- 600 a year, for three belt drives in each machine.
- It gives a belt tensioner something to push from: a fitter moves the idler's slider with a hand key until the belt is taut.
- Datum: the idler's centre on the lower face of a web at least 6 mm thick; x points from the idler towards this part.
- Web: two M4 threads at x 37, y ±9.
- Slider: 10 mm thick and 30 mm wide, flat under the web. Its end face is at x 24 and moves 3 mm either way.
- The push acts on the middle of that end face, 5 mm below the web, with up to 250 N.
- Indoors, dry, beside a running belt.

The push should be straight and close to the web, so the lug is a plain block, 10 × 30 × 10 mm, milled from 6061 and anodised. An M4 thread runs through it, 5 mm below the web and in line with the slider's middle. Ten millimetres of thread is 2.5 diameters, enough for aluminium that is adjusted now and then. One turn moves the slider 0.7 mm.

The near face is at x 32, so 5 mm stays free when the slider is fully towards it.

Two M4 screws pass through 4.5 mm holes into the web. At 1.5 kN preload each and a friction of 0.15 they hold 450 N against the 250 N push. The tilt is 250 × 5 = 1,250 N mm; over the 5 mm from screws to edge that adds 125 N a screw.

The model, in build123d:

```python
"""Jack lug. The origin is the middle of its top face, against the web, at x 37 from the idler's centre."""

import math
from build123d import *

def both(a):
    return -a, a


def grid(us, vs):
    return [(u, v) for u in us for v in vs]


def polar(r, angles):
    return [(r * math.cos(math.radians(a)), r * math.sin(math.radians(a))) for a in angles]


CLEAR = {3: 3.4, 4: 4.5, 5: 5.5, 6: 6.6, 8: 9}  # ISO 273 medium
SLIDER_T = 10
LUG_U = 37
LUG_SCREWS = grid([LUG_U], both(9))
X, Y, Z = Vector(1, 0, 0), Vector(0, 1, 0), Vector(0, 0, 1)
ADD, CUT = Mode.ADD, Mode.SUBTRACT
STANDING = (Align.CENTER, Align.CENTER, Align.MIN)


def on_z(z, points):
    return [(x, y, z) for x, y in points]


def around(centres, pattern, turn=0):
    """A hole pattern, turned, about each of the centres."""
    c, s = polar(1, [turn])[0]
    return [(x + c * u - s * v, y + s * u + c * v) for x, y in centres for u, v in pattern]


def facing(point, way):
    return Plane(point, z_dir=way).location


def outline(corners):
    """A sketch through corners (u, v) or (u, v, radius)."""
    with BuildSketch(mode=Mode.PRIVATE) as sketch:
        with BuildLine():
            Polyline([c[:2] for c in corners], close=True)
        make_face()
        for u, v, radius in (c for c in corners if len(c) > 2 and c[2]):
            fillet(sketch.vertices().sort_by_distance((u, v, 0))[0], radius)
    return sketch.sketch


def prism(axis, corners, span, mode=ADD):
    """An outline extruded along an axis; its corners are in the other two coordinates."""
    plane = Plane.YZ if axis == X else Plane.XZ if axis == Y else Plane.XY
    extrude(Pos(axis * min(span)) * (plane * outline(corners)), max(span) - min(span), dir=axis, mode=mode)


def oblong(us, vs, radius=0):
    return [(us[0], vs[0], radius), (us[1], vs[0], radius), (us[1], vs[1], radius), (us[0], vs[1], radius)]


def block(xs, ys, zs, radius=0, mode=ADD):
    prism(Z, oblong(xs, ys, radius), zs, mode)


def bosses(points, way, d, length, mode=ADD):
    with Locations(*[facing(p, way) for p in points]):
        Cylinder(d / 2, length, align=STANDING, mode=mode)


def holes(points, way, d, depth):
    bosses(points, way, d, depth, CUT)


with BuildPart() as p:
    block(both(5), both(15), (-SLIDER_T, 0), 2)
    holes(on_z(0, around([(-LUG_U, 0)], LUG_SCREWS)), -Z, CLEAR[4], SLIDER_T)
    holes([(-5, 0, -SLIDER_T / 2)], X, 4, 10)

result = p.part
```
